- Leads condensate from a drip tray in an incubator's air duct out through the back wall, without letting duct air escape.
- Datum: inner face of the back wall, cabinet middle, heights from the floor.
- Drip tray: floor 956 mm up; outlet on the middle, 40 mm in front of the wall.
- Wall passage: 15 mm bore, 65 mm long, 60 mm to the right, 360 mm up. Tube and tray go in together from the chamber side; silicone then seals the gap round the tube.
- Catch pan outside: from 65 to 155 mm behind the datum face, rim 320 mm up.
- Room: the duct is 100 mm deep.
- Duct pressure: up to 350 Pa above the room.
- Condensate, spilt samples, 70% ethanol; 5 to 60 °C.
- One per cabinet, 200 a year.

A plain pipe would blow chamber air into the room, so the tube forms its own water trap. It drops from the tray, turns through a U and climbs again before it leaves. Between the top of the bore in the U and the outlet's lower edge stand 74 mm of water. That holds about 730 Pa, twice the duct's pressure. The trap must be filled before first use, and again after weeks of warm running, when no condensate replaces what dries off.

I bend it in one piece from annealed stainless tube, 12 x 1 mm, which resists the spills and welds to the tray. All bends have a 30 mm radius. Two of them make the U and set its legs 60 mm apart, in line with the wall passage.

The last leg falls 1 in 40. Over the wall that is 1.6 mm, so the tube still fits the 15 mm bore. It is straight from 9 mm before the wall, so it can be pushed through, and ends over the middle of the pan.

The part in OpenSCAD (millimetres):

```openscad
// Drain tube. A water trap in the duct keeps the blower's air in; the last leg falls through the wall.
// Origin: cabinet middle, on the floor, 750 mm in front of the back wall's inner face; y points to the back, z up.

$fn = 96;
eps = 0.01;

T = 1;  // thickness of the drip tray's floor
ROOM_BACK = 750;
DRIP = [460, 80, 20];
DRIP_Z = 955;
DRAIN_D = 12;
DRAIN_R = 30;
DRAIN_Z = 360;
DRAIN_RUN = 150;
DRAIN_FALL = 1 / 40;
TRAP = 85;
DRAIN_X = 2 * DRAIN_R;
DRAIN_Y = ROOM_BACK - DRIP[1] / 2;
WEIR_Z = DRAIN_Z + DRAIN_FALL * DRAIN_RUN / 2;
DRAIN = [
    [0, DRAIN_Y, DRIP_Z + T],
    [0, DRAIN_Y, WEIR_Z - TRAP],
    [DRAIN_X, DRAIN_Y, WEIR_Z - TRAP],
    [DRAIN_X, DRAIN_Y, WEIR_Z],
    [DRAIN_X, DRAIN_Y + DRAIN_RUN, WEIR_Z - DRAIN_FALL * DRAIN_RUN]
];

function unit(v) = v / norm(v);
function heading(corners, i) = unit(corners[i + 1] - corners[i]);
function turn(corners, i) = acos(heading(corners, i - 1) * heading(corners, i));
function setback(corners, i, radius) = radius * tan(turn(corners, i) / 2);

// A round bar along the corners, its two ends lengthened by over
module bent_rod(d, radius, corners, over = 0) {
    last = len(corners) - 1;

    // straight legs, reaching slightly into the bends
    for (i = [0 : last - 1]) {
        u = heading(corners, i);
        from = i == 0 ? -over : setback(corners, i, radius) - eps;
        to = norm(corners[i + 1] - corners[i])
            - (i == last - 1 ? -over : setback(corners, i + 1, radius) - eps);
        translate(corners[i])
            rotate([0, acos(u[2]), atan2(u[1], u[0])])
                translate([0, 0, from])
                    cylinder(d = d, h = to - from);
    }

    // bends, each turning from heading u to heading v
    for (i = [1 : last - 1]) {
        u = heading(corners, i - 1);
        v = heading(corners, i);
        x = -unit(v - (u * v) * u);
        z = cross(x, u);
        c = corners[i] - u * setback(corners, i, radius) - x * radius;
        multmatrix([
            [x[0], u[0], z[0], c[0]],
            [x[1], u[1], z[1], c[1]],
            [x[2], u[2], z[2], c[2]],
            [0, 0, 0, 1]
        ])
            rotate_extrude(angle = turn(corners, i))
                translate([radius, 0])
                    circle(d = d);
    }
}

module bent_tube(d, wall, radius, corners) {
    difference() {
        bent_rod(d, radius, corners);
        bent_rod(d - 2 * wall, radius, corners, over = 1);
    }
}

bent_tube(DRAIN_D, 1, DRAIN_R, DRAIN);
```
